Job: pull a tank fitting tight against the outside of a plastic wall, by hand or with a large spanner.

Take the wall's outer face as datum. A shank threaded M28 x 2 stands out through a 30 mm hole. It projects 9.75 mm from a 5 mm wall, the thickest, and 12.75 mm from a 2 mm wall. Its last 1.3 mm is chamfered. A pipe hexagon, nearly 28 mm across its corners, begins 1 mm beyond the shank's end, so nothing may reach further than that. There is no limit sideways.

A soft gasket inside the tank keeps the thread under tension. The worst load is one trip over the hose, which tips the shank with 12.5 N m. The part stays dry apart from rain. We use 100,000 a year.

On the thickest wall there are 10.75 mm before the pipe's hexagon, so the nut is 10 mm long. About 8 mm of thread, four turns, then engages. Tipping about the collar's edge, 20 mm from the axis, 12.5 N m pulls with 625 N. Spread over some 340 mm² of thread, that is 2 MPa, so ABS is ample.

Seven millimetres of the length is an octagon, 41 mm across flats, for fingers or a spanner. The other 3 mm is a round 40 mm collar, so that no corners scrape the wall as it turns.

Solid, the rim would be 6.5 mm thick and would sink as it cooled. Eight pockets, 7 mm deep, open in the collar's face and leave a 3 mm floor, 2 mm webs and about 3 mm round the thread. The nut is injection moulded along its axis and then tapped, with both mouths chamfered.

CAD program (CadQuery, mm):

```python
"""Locknut. Its origin lies between the flats and the collar, which points to +z."""

import math

import cadquery as cq

DRAFT = 1
MOUTH = 0.5
SHANK_D = 28
OCTAGON_AF = 41
CORNER_R = 1.2
EDGE_R = 0.5
NUT_T = 7
COLLAR_D = 40
COLLAR_T = 3
WEB = 2
POCKET_FLOOR = 3
NUT_POCKETS = (34.2, 37)


def turned(*points):
    """A solid of revolution about z, from (radius, z) corners."""
    return cq.Workplane("XZ").polyline(points).close().revolve(360, (0, 0, 0), (0, 1, 0))


def flats(af, sides, length, corner, draft=0):
    """Spanner flats that stand on z = 0, with one flat toward +y."""
    outline = (
        cq.Sketch()
        .regularPolygon(af / 2 / math.cos(math.pi / sides), sides, 90 + 180 / sides)
        .vertices()
        .fillet(corner)
    )
    return cq.Workplane("XY").placeSketch(outline).extrude(length, taper=draft)


def threaded_hole(d, z0, z1):
    """A female thread right through, with both mouths chamfered."""
    return turned((0, z0), (d / 2 + MOUTH, z0), (d / 2, z0 + MOUTH), (d / 2, z1 - MOUTH), (d / 2 + MOUTH, z1), (0, z1))


def pocket_outline(diameters, inset):
    """The outline of the pocket on +x, drawn in by inset all round."""
    r_in, r_out = diameters[0] / 2 + inset, diameters[1] / 2 - inset

    def corner(r, side):
        angle = side * (math.pi / 8 - math.asin((WEB / 2 + inset) / r))
        return (r * math.cos(angle), r * math.sin(angle))

    return (
        cq.Sketch()
        .segment(corner(r_in, -1), corner(r_out, -1))
        .arc(corner(r_out, -1), (r_out, 0), corner(r_out, 1))
        .segment(corner(r_out, 1), corner(r_in, 1))
        .arc(corner(r_in, 1), (r_in, 0), corner(r_in, -1))
        .assemble()
        .vertices()
        .fillet(EDGE_R - inset)
    )


def pockets(diameters, depth):
    """Eight pockets down from z = 0, with a web under each corner of the octagon."""
    mouth = pocket_outline(diameters, 0)
    floor = pocket_outline(diameters, depth * math.tan(math.radians(DRAFT)))
    pocket = cq.Workplane("XY").placeSketch(mouth, floor.moved(cq.Location((0, 0, -depth)))).loft().val()
    return cq.Workplane("XY").polarArray(0, 0, 360, 8).eachpoint(lambda loc: pocket.moved(loc))


nut = (
    flats(OCTAGON_AF, 8, NUT_T, CORNER_R, DRAFT)
    .rotate((0, 0, 0), (1, 0, 0), 180)
    .faces("<Z")
    .edges()
    .fillet(EDGE_R)
)
collar = cq.Workplane("XY").circle(COLLAR_D / 2).extrude(COLLAR_T, taper=DRAFT)
nut = nut.union(collar).faces(">Z").edges().fillet(EDGE_R)
nut = nut.cut(threaded_hole(SHANK_D, -NUT_T, COLLAR_T))
nut = nut.cut(pockets(NUT_POCKETS, NUT_T + COLLAR_T - POCKET_FLOOR).translate((0, 0, COLLAR_T)))

result = nut
```
